A cage guards the control cabinet on the front of a coil tong's column, and this part is the level hoop that goes round the cabinet's front, once above it and once below. Measured from the column's centre, two 10 mm ribs have their outer faces 200 mm to each side and their front edges 265 mm forward, with foot strips 8 mm thick and 38 mm deep lying flush on those outer faces; 20 mm posts join the two hoops 188 mm to each side and 523 mm forward, and the cabinet, 332 mm wide, has a stop button that reaches 515 mm forward. A knock from the front is taken as 5 kN on the middle of one hoop. Forty a year, indoors.

The hoop has to meet a coil before the stop button does, so its front stands 550 mm forward, 35 mm ahead of the button. It is a U, 444 mm wide, laser cut from 20 mm S355 in one piece, with no corner welds.

The bar is 44 mm wide, and that width lies in the direction of the knock. With 5 kN in the middle of a 400 mm span it bends with 0.5 kN m, or 77 MPa. The inside is 356 mm wide, which leaves 12 mm on each side of the cabinet.

The ends are stepped. The inner part butts on the ribs' front edges, so a knock goes straight into the column. A 14 mm tongue runs on for 38 mm along the outside of each foot strip and gives the weld its length. The outer front corners are rounded to 30 mm.

CAD program (CadQuery, mm):

```python
"""Cage frame."""

import cadquery as cq

EDGE_BREAK = 0.3
RIB_X = 200
RIB_Y = 265
CAGE_X = 222
CAGE_Y = 550
CAGE_BAR = 44
CAGE_T = 20
CAGE_FOOT = (38, 8)


def mirrored(half):
    return half + [(-x, y) for x, y in reversed(half)]


inner, lap, back = CAGE_X - CAGE_BAR, RIB_X + CAGE_FOOT[1], CAGE_FOOT[0] - RIB_Y
right = [(CAGE_X, -CAGE_Y), (CAGE_X, back), (lap, back), (lap, -RIB_Y), (inner, -RIB_Y), (inner, CAGE_BAR - CAGE_Y)]

part = cq.Workplane("XY").polyline(mirrored(right)).close().extrude(CAGE_T)
part = part.edges("|Z").edges(">>Y[1]").fillet(8)  # inside corners
part = part.edges("|Z and <Y").fillet(30)  # outside corners
part = part.edges("|Z and >Y and (<X or >X)").fillet(5)  # ends of the arms

result = part.faces("|Z").edges().chamfer(EDGE_BREAK)
```
